- Links a spring's pull rod to a crank pin in the knee mechanism of an exoskeleton.
- Datum: the crank pin's axis.
- Crank pin: 14 mm in diameter, 12.7 mm long between the crank's face and an 18 mm washer. It runs in a wrapped bush, 16 mm outside and 12 mm long.
- Pull rod: M8 male thread, 13 mm long with its undercut, ending at a shoulder 28 mm from the datum.
- Behind the shoulder, the spring tube's cap comes to 29.2 mm from the datum when the spring is slack.
- Load: 2.9 kN standing pull, rising to 4.6 kN at full pretension and deflection; it pulses at each step.
- Motion: the pin swings through 128°.
- Greasy, enclosed.
- Four a year.

The gap on the pin gives the thickness: 12 mm, the bush's length, leaves 0.7 mm of play in 12.7 mm.

The eye is 25 mm across round a 16 mm bush seat. At 4.6 kN its two sides carry 4,600 / (9 × 12) = 43 MPa. The shank is 16 × 12 mm; beside the M8 thread 142 mm² remains, which gives 32 MPa. Both are low for 42CrMo4 under a pulsing load, and 6.5 mm fillets join eye and shank. The bush sees 4,600 / (14 × 12) = 27 MPa.

The shank ends at 28 mm, 1.2 mm short of the spring tube's cap when slack. The thread is 16 mm deep, and its core hole runs on into the bore, so the tap has free run-out.

The outline is milled and the bore reamed in one set-up. The part is then turned over and faced, and tapped along its shank.

The model, in FreeCAD:

```python
"""Rod eye."""

import math
import FreeCAD as App
import Part
from FreeCAD import Vector

LEAD_IN = 0.4
TONGUE_T = 12
CRANK_PIN = 14
EYE_L = 28
DOWN = Vector(0, 0, -1)


def holes(shape, places, d, depth, direction=DOWN):
    return shape.cut([Part.makeCylinder(d / 2, depth, p, direction) for p in places])


def seat(shape, places, d, depth, lead=LEAD_IN):
    """A bore with a lead-in chamfer."""
    shape = holes(shape, places, d, depth)
    return shape.cut([Part.makeCone(d / 2 + lead, d / 2, lead, p, DOWN) for p in places])


def plan(z, r=12.5, half_w=8, fillet_r=6.5):
    # Fillet centre, tangent to the round head and the side of the shank
    cx = half_w + fillet_r
    cy = -math.sqrt((r + fillet_r) ** 2 - cx ** 2)
    k = r / (r + fillet_r)
    half_angle = math.atan2(-cy, cx) / 2
    mx = cx - fillet_r * math.cos(half_angle)
    my = cy + fillet_r * math.sin(half_angle)

    head_r = Vector(cx * k, cy * k, z)
    head_l = Vector(-cx * k, cy * k, z)
    side_r = Vector(half_w, cy, z)
    side_l = Vector(-half_w, cy, z)
    end_r = Vector(half_w, -EYE_L, z)
    end_l = Vector(-half_w, -EYE_L, z)

    edges = [
        Part.Arc(head_r, Vector(0, r, z), head_l).toShape(),
        Part.Arc(head_l, Vector(-mx, my, z), side_l).toShape(),
        Part.LineSegment(side_l, end_l).toShape(),
        Part.LineSegment(end_l, end_r).toShape(),
        Part.LineSegment(end_r, side_r).toShape(),
        Part.Arc(side_r, Vector(mx, my, z), head_r).toShape(),
    ]
    return Part.Face(Part.Wire(edges))


eye = plan(-TONGUE_T / 2).extrude(Vector(0, 0, TONGUE_T))
eye = seat(eye, [Vector(0, 0, TONGUE_T / 2)], CRANK_PIN + 2, TONGUE_T)
eye = holes(eye, [Vector(0, -EYE_L, 0)], 8, 16, Vector(0, 1, 0))
eye = holes(eye, [Vector(0, -EYE_L, 0)], 6.8, EYE_L - 4, Vector(0, 1, 0))

result = eye
Part.show(result)
```
